- The pivot housing at the rear end of a rover's suspension arm; a two-wheeled bogie swings on its outboard face. The same piece should fit left and right.
- Datum: the pivot axis, mid-width.
- Arm: a 20 mm tube, square to the pivot axis and centred on it, with an M4 cross bolt parallel to that axis, 32 mm from it. The tube is bedded in epoxy, which carries the load; the bolt clocks it while that sets.
- Bearings: two of 8 x 22 x 7 mm, with an 18 mm spacer of 12 mm diameter between them.
- Stops: three hardened pins, 4 x 30 mm, on a 15 mm radius at 60°, 180° and 300° from the tube's direction. They stand 5 mm out of the outboard face.
- Load: 56 N upward, 100 mm outboard of the datum; knocks up to three times that.
- Snow and slush, -10 °C.
- 20 a year.

The wheels' offset makes 5.6 N m, which the bearings, 25 mm apart, take together with the load itself as about 250 N at the outer one and 200 N at the inner. That calls for round, aligned seats in a thick barrel: 38 mm across and 32 mm wide, just the two bearings and their spacer.

The pins fit between the bearings and the outside with about 2 mm of wall on each side. Their 25 mm deep holes spread a blow along the barrel. None points straight at the tube, whose socket starts 15 mm from the axis.

The socket is 29 mm outside, with 4.4 mm of wall round the tube, and is 30 mm deep. A spot face and a nut pocket take the cross bolt. The piece is symmetrical about the plane through tube and pivot axis, so turned over it serves the other side.

I print it in PETG on its inner face, so the layers run along the socket and upward loads don't pull them apart. Seats and pin holes are reamed.

CAD program (build123d, mm):

```python
"""Knuckle."""

from functools import cache
from build123d import *

X = Vector(1, 0, 0)
Z = Vector(0, 0, 1)
B608 = (8, 22, 7)
PRESS = 0.08
PLAY = 0.3
LEAD_IN = 0.5
NOSE = 1
SHOULDERS = 3
CLEAR = {3: 3.4, 4: 4.5, 5: 5.5, 8: 8.2}  # M8 is for pivots, and fits closely
FLATS = {3: 5.5, 4: 7, 5: 8, 8: 13}
SPACER = {"pivot": (8.2, 12, 35), "bogie": (8.2, 12, 18), "steering": (8.2, 11, 8)}  # bore, outside, length
SOCKET = 29
SOCKET_BORE = 20.2
CROSS_BOLT, BOLT_SEAT, NUT_SEAT = 17, 13.5, 12.3  # from the socket's floor; head and nut from the tube's axis
BARREL = 38
BARREL_W = 32
SOCKETS = {"hub": (19, 52), "bogie": (15, 45), "tower": (16, 46), "holder": (25, 60)}  # floor and mouth, from the joint's centre
STOP_R = 15
STOP_PIN_L = 30
PIN_HOLE = 4.05
STOPS = {"rocker": ((45, 135, 225, 315), 6), "bogie": ((60, 180, 300), 4)}  # the pins' angles, and their reach into slots in the piece opposite, beyond a gap of NOSE
UP, DOWN = (Align.CENTER, Align.CENTER, Align.MIN), (Align.CENTER, Align.CENTER, Align.MAX)
CUT = Mode.SUBTRACT


def facing(origin, normal, x=None):
    """A place whose z points along normal."""
    return Plane(origin=origin, x_dir=x, z_dir=normal).location


def boss(place, d, low, high, mode=Mode.ADD):
    with Locations(place * Pos(0, 0, low)):
        Cylinder(d / 2, high - low, align=UP, mode=mode)


def seat(place, d, depth):
    """A flat-bottomed bore under place, with a lead-in."""
    with Locations(place):
        Cylinder(d / 2, depth, align=DOWN, mode=CUT)
        Cone(d / 2, d / 2 + LEAD_IN, LEAD_IN, align=DOWN, mode=CUT)


def hexagon(place, flats, height, mode=Mode.ADD):
    with BuildSketch(place, mode=Mode.PRIVATE) as outline:
        RegularPolygon(flats / 2, 6, major_radius=False)
    extrude(outline.sketch, amount=height, mode=mode)


def nut_pocket(place, thread, depth):
    """Room for a nut that stands on place."""
    hexagon(place, FLATS[thread] + PLAY, depth, CUT)


def bearing_pair(place, bearing, spacer):
    """Two press seats with shoulders, the first under place. The bore between them keeps the spacer on the axis."""
    (_, outside, width), (_, round_, length) = bearing, SPACER[spacer]
    span, relief, guide = length + 2 * width, (outside - SHOULDERS) / 2, round_ / 2 + PLAY
    boss(place, 2 * guide, -span, 0, CUT)
    for end in (place, place * Pos(0, 0, -span) * Rot(180, 0, 0)):
        seat(end, outside - PRESS, width)
        boss(end, 2 * relief, -width - 1, 0, CUT)
        with Locations(end * Pos(0, 0, -width - 1)):
            Cone(guide, relief, relief - guide, align=DOWN, mode=CUT)


def stop_pins(face, kind):
    """The mouths of the stop pins' holes round a pivot, and their depth."""
    angles, reach = STOPS[kind]
    return [face * Rot(0, 0, angle) * Pos(STOP_R, 0) for angle in angles], STOP_PIN_L - NOSE - reach


def stop_holes(face, kind):
    mouths, depth = stop_pins(face, kind)
    for mouth in mouths:
        seat(mouth, PIN_HOLE, depth)


def socket(line, kind):
    """The outside of a tube socket."""
    mouth = SOCKETS[kind][1]
    boss(line.location, SOCKET, 0, mouth - 1)
    with Locations(line.offset(mouth - 1)):
        Cone(SOCKET / 2, SOCKET / 2 - 1, 1, align=UP)


def bolt_place(line, kind, toward, reach):
    """On a socket's cross bolt, reach from the tube's axis; toward is 1 at its head and -1 at its nut."""
    return facing(line.from_local_coords((toward * reach, 0, SOCKETS[kind][0] + CROSS_BOLT)), line.x_dir * toward, line.z_dir)


def socket_bore(line, kind):
    """The tube's seat, and the cross bolt with its spot face and nut pocket."""
    floor, mouth = SOCKETS[kind]
    seat(line.offset(mouth).location, SOCKET_BORE, mouth - floor)
    boss(bolt_place(line, kind, 1, 0), CLEAR[4], -SOCKET / 2, SOCKET / 2, CUT)
    boss(bolt_place(line, kind, 1, BOLT_SEAT), 8.5, 0, 3, CUT)
    nut_pocket(bolt_place(line, kind, -1, NUT_SEAT), 4, 4)


@cache
def make_knuckle():
    """The rocker's rear end: z along its tube, x outboard. It serves either side."""
    face = facing((BARREL_W / 2, 0, 0), X, Z)
    with BuildPart() as knuckle:
        boss(face, BARREL, -BARREL_W, 0)
        chamfer(knuckle.edges().filter_by(GeomType.CIRCLE), LEAD_IN)
        socket(Plane.XY, "bogie")
        socket_bore(Plane.XY, "bogie")
        bearing_pair(face, B608, "bogie")
        stop_holes(face, "bogie")
    return knuckle.part


result = make_knuckle()
```
